Your part closes the gear case of a crawler's axle on the side away from the chassis and holds half of each spool bearing. The origin is the axle's centre, on the flat joint face; y runs along the axle and z is up. The two bearings, 10 mm outside, lie at y = ±5.5 to ±8.5. Between them turns a ring gear of 6.75 mm radius. Shafts of 3 mm leave at both ends. The housing's face has four blind 1.3 mm holes, 4.7 mm deep, at y = ±8.3, z = ±7, and its recess for you is 21.2 mm long. Ground clearance counts: stay within 10 mm of the axis. A jam pushes about 20 N outward and 120 N up or down, shared with the housing. Rocks hit this part. It must hold grease and come off for repairs. Each year takes 6,000.

Rocks and bearing loads ask for a stiff, tough shell, and its shape is a half-round pot that draws straight off its joint face. I mould it in glass-filled nylon. The outside follows what is inside: 9 mm radius over the ring gear, stepping down past the bearings toward the ends. That leaves 1.5 mm of wall round a 7.5 mm gear chamber. Half seats of 5 mm radius hold the bearings, and a 3.8 mm hole lets the shafts through without touching.

Four thread-forming 1.6 mm screws hold it, through 1.75 mm holes. Their heads bear on the ends of the bosses, 4 mm from the joint face, so an 8 mm screw reaches 4 mm into the housing's 4.7 mm holes. The heads are not sunk: the shell's 9 mm stands past them downward and outward, but a rock that comes at a slant can scrape them. The bosses reach 8.9 mm above and below the axis, just less than the shell, and cost no clearance. The cover is 21.0 mm long, 0.1 mm short of the recess at each end.

The model, in build123d:

```python
"""Axle cover."""

import math
from build123d import *

DRAFT = 1
MR106 = (6, 10, 3)
COVER_Y = 10.5
PUMPKIN = [(9, 5.6), (6.9, 7.2), (6.5, 9), (5.4, COVER_Y - 0.1), (0, COVER_Y + 0.05)]
RING_SEAT = 5.5
AXLE_SCREWS = [(y, z) for y in (-8.3, 8.3) for z in (-7, 7)]
CLEAR_16 = 1.75


def rounded_path(corners):
    """For each corner of a closed outline: where its arc starts, its middle, its end and its centre."""
    arcs = []
    for before, here, after in zip(corners[-1:] + corners[:-1], corners, corners[1:] + corners[:1]):
        p, radius = Vector(*here[:2]), here[2] if len(here) > 2 else 0
        a, b = (Vector(*before[:2]) - p).normalized(), (Vector(*after[:2]) - p).normalized()
        half, inward = math.acos(max(-1, min(1, a.dot(b)))) / 2, (a + b).normalized() if radius else a
        centre = p + inward * (radius / math.sin(half))
        arcs.append((p + a * (radius / math.tan(half)), centre - inward * radius, p + b * (radius / math.tan(half)), centre))
    return arcs


def outline(corners):
    """A face from corners (x, y) or (x, y, radius)."""
    arcs, edges = rounded_path(list(corners)), []
    for (start, middle, end, _), (following, *_) in zip(arcs, arcs[1:] + arcs[:1]):
        if (end - start).length > 1e-6:
            edges.append(Edge.make_three_point_arc(start, middle, end))
        edges.append(Edge.make_line(end, following))
    face = Face(Wire(edges))
    return face if face.normal_at().Z > 0 else -face


def disc(r, at=(0, 0)):
    return Face(Wire.make_circle(r, Plane.XY.shift_origin((*at, 0))))


def both_sides(half):
    """Corners (r, z) with their mirror image in z = 0."""
    return [(r, -z, *rest) for r, z, *rest in half[::-1]] + half


def prism(face, z0, z1, on=Plane.XY, mode=Mode.ADD, draft=0):
    """Extrudes a face from z0 to z1 of a plane; with draft it narrows on the way."""
    face = on.offset(z0) * face
    return extrude(face if z1 > z0 else -face, abs(z1 - z0), taper=draft, mode=mode)


def cut(face, z0, z1, on=Plane.XY, draft=0):
    return prism(face, z0, z1, on, Mode.SUBTRACT, draft)


def turned(profile, on=Plane.XY, mode=Mode.ADD, arc=360):
    """Revolves corners (r, z) or (r, z, radius) about a plane's z axis."""
    section = Plane(on.origin, on.x_dir, -on.y_dir) * outline(profile)
    return revolve(section, Axis(on.origin, on.z_dir), arc, mode=mode)


def boss(r, z0, z1, at=(0, 0), on=Plane.XY, mode=Mode.ADD):
    """A round boss, or a cored hole, that narrows from z0 to z1."""
    tip = r - abs(z1 - z0) * math.tan(math.radians(DRAFT))
    return turned([(0, z0), (r, z0), (tip, z1), (0, z1)], on.shift_origin(on.from_local_coords((*at, 0))), mode)


def drilled(d, z0, z1, at=(0, 0), on=Plane.XY):
    return cut(disc(d / 2, at), z0, z1, on)


ALONG_X = Plane.YZ  # its x and y are y and z
ALONG_Y = Plane((0, 0, 0), (-1, 0, 0), (0, 1, 0))  # its x and y are -x and z


def pumpkin_room():
    seat = RING_SEAT + MR106[2] + 0.05
    half = [(7.5, 4.2), (7.1, 5.2), (5.3, RING_SEAT - 0.1), (MR106[1] / 2, RING_SEAT + 0.2), (MR106[1] / 2, seat), (4.3, seat + 0.03), (4.1, seat + 0.5), (0, seat + 0.7)]
    turned(both_sides(half), ALONG_Y, Mode.SUBTRACT)


with BuildPart() as cover:
    turned(both_sides(PUMPKIN), Plane((0, 0, 0), (0, 0, -1), (0, 1, 0)), arc=180)
    for at in AXLE_SCREWS:
        boss(1.9, 0, -4, at, ALONG_X)
    pumpkin_room()
    drilled(3.8, -COVER_Y - 1, COVER_Y + 1, on=ALONG_Y)
    for at in AXLE_SCREWS:
        drilled(CLEAR_16, 0, -4, at, ALONG_X)
        boss(1.7, -9, -4, at, ALONG_X, Mode.SUBTRACT)

result = cover.part
```
